This piece holds a sprinkler's turning motor to its frame and leads water in. Positions run upstream from the motor's end face.

- **Stem:** 13.0 mm across at 0.3, tapering to 12.3 at 31; turns only on overload. It carries a 12 x 1.5 O-ring at 29 and a sideways-fitted clip, 16 mm across, at 24.3 to 26.3.
- **Tailpiece:** ABS plug, 18 mm across, enters from 40.2 to 31.1 and stays for good.
- **Two setting rings:** at 0.4 to 22, bore 22.1 mm at 8.8 to 13.6 only. Their sprung pawls (40° flanks) need 34 clicks a turn. A lug under each, out to radius 27.2, must be stopped.
- **Motor lug:** 3 mm long, radius 6.8 to 10.1, 113° wide, swings 67° each way from straight up.
- **Frame:** two upright 3.5 mm screws at 29.5, 46 mm apart, square to the axis, into bosses that end 1.9 mm above it; round-topped opening, radius 16.5, at about 37.
- **Loads:** 8 bar, which pulls the stem with about 100 N; hose pull 50 N.
- Outdoors, wet; 200,000 a year.

ABS is chosen because the tailpiece is ABS and can then be welded in ultrasonically. At 8 bar the 18 mm plug is pushed out with 204 N, and the hose adds 50 N; 3 mm of weld round it sees 1.5 MPa.

The body is moulded split along its two ears, with a slide from each end. One forms the notched drum and the stem's bore, the other the O-ring's gland and the socket, so no parting line crosses a sealing bore.

The drum has 34 notches, 0.7 mm deep, for the pawls. Its end is cut back so that the motor's lug can swing 67° each way.

The ears are 3.8 mm thick and do three jobs: they take the screws, keep the rings on, and stop the rings' lugs with horns at their outer ends. They also back the material beside the clip's cross slot, where the stem's pull passes. A thin plate with a 16 mm radius closes the frame's opening.

The model, in FreeCAD:

```python
"""Inlet body. z = 0 is the motor's end face and z runs downstream, so positions upstream are negative here; y is up."""

import FreeCAD as App
import Part
from FreeCAD import Vector
from math import cos, radians, sin, tan

DRAFT = tan(radians(0.6))
MOTOR_X = 194.5
CLICK = 360 / 34
ARCH_R = 16.5
SCREW_X = 224
SCREW_Y = 23
CLIP_T = 2
MOTOR_R = 24.5
JOURNAL_D = 13.1
THRUST_Z = 5.8
SWING, LUG_L = 67, 3  # a lug on the motor ends its swing either way when a hand twists it
RINGS_Z = -11.2
NOTCH_TIP = 10.9
NOTCH_ROOT = 10.2
EARS_Z, EAR_T, END_PLATE_Z, BARREL_R, BARREL_END = -22.4, 3.8, -36.8, 11.7, -40.2
STEM_CLIP_Z = -26.3
STEM_CLIP_D = 16
INLET_GLAND_D = 14.7
INLET_GLAND_Z = -27.9
TAIL_Z = -31
TAIL_D = 18

X, Y, Z = Vector(1, 0, 0), Vector(0, 1, 0), Vector(0, 0, 1)


def polar(r, angle, z):
    return Vector(r * cos(radians(angle)), r * sin(radians(angle)), z)


def closed(points):
    """A closed polygon through the points."""
    return Part.makePolygon(points + points[:1])


def turned(*outline):
    """A solid of revolution about z from (r, z) corners."""
    return Part.Face(closed([Vector(r, 0, z) for r, z in outline])).revolve(Vector(), Z, 360)


def post(d, z0, z1, slope=-DRAFT):
    """A round post or hole, d across at z0, drafted toward z1."""
    return turned((0, z0), (d / 2, z0), (d / 2 + slope * abs(z1 - z0), z1), (0, z1))


def ribbed(root, tip, count, z0, z1, shape, phase=0):
    """A ribbed drum that has these radii at z0 and is drafted toward z1."""
    def outline(less, z):
        return closed([polar(r - less, phase + (k + f) * 360 / count, z) for k in range(count) for r, f in zip((root, tip, tip, root), shape)])

    return Part.makeLoft([outline(0, z0), outline(1.5 * DRAFT * abs(z1 - z0), z1)], True, True)


def sector(r0, r1, start, end, z, height):
    """A piece of a ring between two angles."""
    base = Vector(0, 0, z)
    piece = Part.makeCylinder(r1, height, base, Z, end - start).rotated(Vector(), Z, start)
    return piece.cut(Part.makeCylinder(r0, height, base))


def stem(play=0):
    """The stem's journal, or with play its bore."""
    return post(JOURNAL_D + 2 * play, THRUST_Z, TAIL_Z)


def end_plate():
    """Closes the frame's opening round the inlet."""
    r, low = ARCH_R - 0.5, MOTOR_R + 1
    t = r / (low**2 + 0.25)  # where the leaning sides leave the arch
    x, y = r - 0.5 * t, -low * t
    z = END_PLATE_Z - 2
    arch = Part.Arc(Vector(-x, y, z), Vector(0, r, z), Vector(x, y, z)).toShape()
    sides = Part.makePolygon([Vector(x, y, z), Vector(r - 1, -2 * low, z), Vector(-r + 1, -2 * low, z), Vector(-x, y, z)])
    plate = Part.Face(Part.Wire([arch] + sides.Edges)).extrude(Z * 4)
    rim = Part.makeCylinder(low, 4, Vector(0, 0, z))
    # thinner toward the edges
    corners = [(-2 * low, -0.65), (0, -1.25), (2 * low, -0.65), (2 * low, 0.65), (0, 1.25), (-2 * low, 0.65)]
    profile = Part.Face(closed([Vector(-ARCH_R, y, END_PLATE_Z + h) for y, h in corners])).extrude(X * (2 * ARCH_R))
    return plate.common(rim).common(profile)


screw_z, gland, socket = MOTOR_X - SCREW_X, INLET_GLAND_D / 2, TAIL_D / 2
more = 1.5 * DRAFT * (RINGS_Z - EARS_Z)
inlet = ribbed(NOTCH_ROOT + more, NOTCH_TIP + more, round(360 / CLICK), EARS_Z, -0.3, (-0.455, -0.045, 0.045, 0.455), 90 + CLICK / 2)
inlet = inlet.cut(sector(5, 12, -SWING / 2, 180 + SWING / 2, -LUG_L - 0.3, LUG_L + 1))  # the motor's lug swings here
inlet = inlet.fuse(post(2 * BARREL_R, EARS_Z, BARREL_END, 0))

# the ears also keep the rings on, and their horns stop them
half = [(MOTOR_R + 0.6, EARS_Z), (MOTOR_R + 0.6, EARS_Z + 3), (SCREW_Y + 4.5, EARS_Z + 3), (SCREW_Y + 4.5, screw_z - 3), (SCREW_Y + 2, screw_z - 4.5),
        (ARCH_R - 2, END_PLATE_Z + 1), (ARCH_R - 2, END_PLATE_Z)]
outline = half[::-1] + [(-x, z) for x, z in half]
ears = Part.Face(closed([Vector(x, -EAR_T / 2, z) for x, z in outline])).extrude(Y * EAR_T)
for x in (-SCREW_Y, SCREW_Y):
    ears = ears.cut(Part.makeCylinder(2, EAR_T + 2, Vector(x, -EAR_T / 2 - 1, screw_z), Y))
inlet = inlet.fuse(ears).fuse(end_plate())
inlet = inlet.cut(stem(0.08))

# the O-ring's gland with its lead-in, and the tailpiece's socket
inlet = inlet.cut(
    turned((0, INLET_GLAND_Z), (gland - 0.01, INLET_GLAND_Z), (gland + 0.02, TAIL_Z + 0.9), (gland + 0.35, TAIL_Z), (socket - 0.1, TAIL_Z), (socket, BARREL_END),
           (0, BARREL_END))
)

# the stem clip's slot, widening from the middle to both sides
slot_w, slot_h, reach = STEM_CLIP_D + 1.5, CLIP_T + 0.1, BARREL_R + 1
flare = 2 * reach * tan(radians(0.55))
sections = []
for y, wider in ((reach, flare), (0, 0), (-reach, flare)):
    w, h = (slot_w + wider) / 2, (slot_h + wider) / 2
    z = STEM_CLIP_Z + CLIP_T / 2
    sections.append(closed([Vector(-w, y, z - h), Vector(w, y, z - h), Vector(w, y, z + h), Vector(-w, y, z + h)]))
slot = Part.makeLoft(sections, True, True)
result = inlet.cut(slot).removeSplitter()
Part.show(result)
```
